A bench heater for bearings works as a transformer, with the bearing as its secondary. This part is the fixed iron path; a sliding yoke closes it on top. x runs from the bare leg's axis, z from the bench.

- Coil: 264 turns at 400 V, 50 Hz, bore 100 mm, on a second leg at x = 355.
- Mean flux density: 1.5 T at most.
- It rests on pads at z = 26. A bearer 275 × 64 mm lies on the bottom limb at z = 96 and brings down up to 300 kg of work.
- The yoke lies on both poles at z = 360, with a gap under 0.05 mm.
- Insulated M8 bolts cross the limb at z = 61, x = 42.5, 132.5, 222.5 and 312.5, in 11 mm sleeves, and the bare leg at x = 0, z = 194 and 327, in 10 mm sleeves.
- 5 mm pins enter the bare leg at x = ±25, z = 350.
- Dry workshop, no cooling.
- 400 a year.

The coil's bore sets the section. The largest square in 100 mm is 70.7 mm, so the legs are 70 mm square and 99 mm across corners. With about 4,700 mm² of iron, the flux density is 400 / (4.44 × 50 × 264 × 0.0047) = 1.45 T. Beside an 11.5 mm bolt hole it rises locally to 1.45 × 70 / 58.5 = 1.74 T.

Solid steel would carry large eddy currents, so the core is a bonded stack of 0.5 mm M400-50A strips. Each layer has three strips, interleaved at the corners, so no joint runs through the stack as an air gap. The bottom limb is 70 mm high too, which keeps the section constant.

Both poles are ground in one setting. They then share a plane, and the yoke lies on both. They stay bare; most of the rest is painted. The bolt holes leave room round the insulating sleeves, so no bolt joins the sheets. The work's weight is only 2,943 / (275 × 64) = 0.17 MPa on the limb.

The model, in build123d:

```python
"""U-core. Bonded strips of 0.5 mm, interleaved at the corners; both poles are ground in one setting."""

from build123d import *

DECK_TOP = 105
LEG = 70
WINDOW_W, WINDOW_H = 250, 255
SLEEVE_D = 140
COIL_X = LEG / 2 + WINDOW_W + SLEEVE_D / 2
POLE_Z = DECK_TOP + WINDOW_H
CORE_BOTTOM = 26
CORE_BOLT_X, CORE_BOLT_Z, CORE_BOLT_HOLE = (42.5, 132.5, 222.5, 312.5), CORE_BOTTOM + LEG / 2, 11.5
CHEEK_BOLT_Z = (194, 327)
CHEEK_PINS = ((-25, 350), (25, 350))
CHEEK_PIN_D = 5

with BuildPart() as core:
    with BuildSketch(Plane.XZ):
        with Locations((-LEG / 2, CORE_BOTTOM)):
            Rectangle(COIL_X + LEG, POLE_Z - CORE_BOTTOM, align=Align.MIN)
        with Locations((LEG / 2, CORE_BOTTOM + LEG)):
            Rectangle(COIL_X - LEG, POLE_Z, align=Align.MIN, mode=Mode.SUBTRACT)
        with Locations(*[(x, CORE_BOLT_Z) for x in CORE_BOLT_X], *[(0, z) for z in CHEEK_BOLT_Z]):
            Circle(CORE_BOLT_HOLE / 2, mode=Mode.SUBTRACT)
        with Locations(*CHEEK_PINS):
            Circle(CHEEK_PIN_D / 2, mode=Mode.SUBTRACT)
    extrude(amount=LEG / 2, both=True)

result = core.part
```
